Four of these hold a 270 g touch screen behind the front of a formed ABS housing, 10 mm left and 50 mm right of the screen's middle, and 58 mm above and below it. The screen's circuit board must stand 8 mm behind the housing's inner face, and is fixed from the rear with M3 screws in threaded inserts 5 mm long, which are melted into a 4 mm hole. A finger may press any corner of the 154 × 88 mm screen with 20 N, which pulls the nearest boss away from the housing. The place is dry and warm, and 600 are needed a year.

A plain round spacer does this job, so it is turned from rod, drilled and parted off. ABS V0 is chosen because it bonds to the ABS housing with the same adhesive as the housing's other joints, and because an insert can be melted into it.

The length of 8 mm sets the board's distance directly. The 4 mm bore runs right through, and the 5 mm insert takes its rear part.

With a diameter of 12 mm, 4 mm of wall surrounds the insert, and the bonded ring has an area of π / 4 × (12² − 4²) = 100 mm². A press at a left corner, 67 mm beyond the bosses there, pulls the nearest one with 20 × 127 / 60 × 102 / 116 = 37 N, so the bond sees 0.4 MPa. Both ends are flat and alike, so the insert can go into either.

CAD program (OpenSCAD, mm):

```openscad
// Screen boss.

$fn = 96;

eps = 0.01;

boss_d = 12;
boss_h = 8;
boss_bore = 4;

difference() {
    cylinder(d = boss_d, h = boss_h);
    translate([0, 0, -eps])
        cylinder(d = boss_bore, h = boss_h + 2 * eps);
}
```
